- One of two posts at a quadcopter's tail, which carry the battery socket and hold the antenna mast.
- Datum: the post's axis and the face that it stands on.
- Below: a plate 2.5 mm thick, with an M3 x 8 screw from underneath.
- Above: the socket's ear rests at height 19. An M2.5 x 12 screw comes down through 2 mm of top plate and 4 mm of ear.
- The socket's body stands beside the post, its side 2.45 mm from the axis, and hangs 3.7 mm below the ear.
- The mast slides over the post from above and is made to suit it. The post needs a grip for tightening.
- A knock on the antenna puts about 32 N sideways on the post's top screw, at the top plate, 4 mm above the post.
- 800 a year for the whole series.

I cut the post from 5 mm hexagon bar in 6061 aluminium. The flats take a spanner, and the lathe only has to face, neck and drill it before tapping.

Half of 5 mm is 2.5 mm, which would touch the socket's body at 2.45 mm. The top 4 mm is therefore necked to 4.5 mm diameter. That leaves 0.2 mm beside the body and reaches just below its base.

The neck has the smallest section. Round an M2.5 thread it has 1 mm of wall, and 32 N × 8 mm on 8.1 mm³ is 32 MPa. The foot has the longest lever and the higher stress: up to 32 N × 23 mm on 11.6 mm³ round the M3 thread, which is 63 MPa. Both are low for this alloy.

Both threads are 7 mm deep. The lower screw enters 5.5 mm and the upper one 6 mm, so neither bottoms. The two bores leave 2.4 mm of solid metal between them.

The model, in OpenSCAD:

```openscad
// Tail standoff. M3 below, M2.5 above for the socket's screws

$fn = 96;
eps = 0.01;

LEAD_IN = 0.3;
TAIL_POST_H = 19;
POST_AF = 5;
POST_THREAD = 7;
POST_BORE = 8.3;
NECK_D = 4.5;  // the tail standoffs pass the battery socket's body
NECK_L = 4;
COARSE_PITCH = [[2.5, 0.45], [3, 0.5]];

module hexagon(across_flats) {
    circle(d = across_flats / cos(30), $fn = 6);
}

module threaded_bore(thread) {
    core = thread - lookup(thread, COARSE_PITCH);
    rotate_extrude()
        polygon([
            [0, -eps],
            [thread / 2 + LEAD_IN, -eps],
            [thread / 2 + LEAD_IN, 0],
            [thread / 2, LEAD_IN],
            [thread / 2, POST_THREAD],
            [core / 2, POST_THREAD],
            [core / 2, POST_BORE],
            [0, POST_BORE]
        ]);
}

module standoff(height, top_thread) {
    difference() {
        linear_extrude(height) hexagon(POST_AF);
        threaded_bore(3);
        translate([0, 0, height]) mirror([0, 0, 1]) threaded_bore(top_thread);
    }
}

r = NECK_D / 2;
shoulder = TAIL_POST_H - NECK_L;

difference() {
    standoff(TAIL_POST_H, 2.5);
    rotate_extrude()
        polygon([
            [r, TAIL_POST_H + eps],
            [r, shoulder],
            [r + 1, shoulder - 1],
            [r + 1, TAIL_POST_H + eps]
        ]);
}
```
